Please design the pivot on which a clamp's arm swings through about 75°.

Widths are from the centre plane. Two arm plates lie together in the middle, 5.32 mm thick in all, with 5.4 mm holes. Outside them are the body's walls, each 2.66 mm thick, which must end up with their inner faces 2.81 mm from the centre plane on either side. The right wall has a 5.3 mm hole, the left one 4.3 mm.

The pivot goes in from the right and must hold both walls together permanently, without ever pinching the arm. At full clamping force the arm pushes on it with 5.4 kN, shared by the two walls. It gets a drop of oil at assembly and none later. One goes into each of 100,000 clamps a year.

Closing a plain rivet would squeeze the walls onto the arm. A shoulder prevents this: the 5.2 mm shank is 8.28 mm long and stops against the left wall's inner face. The walls then stand 5.62 mm apart, and the 5.32 mm arm keeps 0.3 mm of side play however hard the tail is set.

The tail fills the left wall's 4.3 mm hole and ends in a set head 6.4 mm across and 1.7 high. The formed head on the right is 7.4 mm across and 2 high.

The tail is the weakest section, at 2,700 / 14.5 = 186 MPa in shear. The arm bears on the shank with 5,400 / (5.2 × 5.32) = 195 MPa.

The rivet is cold headed from 23MnB4. Its shank is induction hardened against wear, while the end of the tail stays soft for setting.

The part in OpenSCAD (millimetres):

```openscad
// Arm rivet.

$fn = 96;

SHEET = 2.66;
RIVET_D = 5.2;
HEAD_D = 7.4;
HEAD_H = 2;
HEAD_RIM = 0.7;
SET_D = 6.4;
SET_H = 1.7;
RIVET_HOLE_LEFT = 4.3;
SIDE_PLAY = 0.15;
CHEEK_Y = 1.5 * SHEET + SIDE_PLAY;

// Domed head on a short cylindrical rim, its flat side at z = 0.
module rivet_head(d, height) {
    rise = height - HEAD_RIM;
    dome_r = (pow(d / 2, 2) + pow(rise, 2)) / (2 * rise);
    rim_angle = asin(d / 2 / dome_r);
    steps = 24;

    rotate_extrude()
        polygon(concat(
            [[0, 0], [d / 2, 0], [d / 2, HEAD_RIM]],
            [for (i = [steps - 1 : -1 : 0])
                let (a = rim_angle * i / steps)
                [dome_r * sin(a), height - dome_r + dome_r * cos(a)]]
        ));
}

// Through two sheets at +-sheet_y along Z, its tail standing out.
module rivet_blank(sheet_y, tail, tail_d) {
    translate([0, 0, -sheet_y - SHEET / 2]) {
        cylinder(d = RIVET_D, h = 2 * sheet_y);
        cylinder(d = tail_d, h = 2 * sheet_y + SHEET + tail);
        mirror([0, 0, 1])
            rivet_head(HEAD_D, HEAD_H);
    }
}

sheet_y = CHEEK_Y;

union() {
    // The tail ends inside the set head.
    rivet_blank(sheet_y, SET_H / 2, RIVET_HOLE_LEFT);
    translate([0, 0, sheet_y + SHEET / 2])
        rivet_head(SET_D, SET_H);
}
```
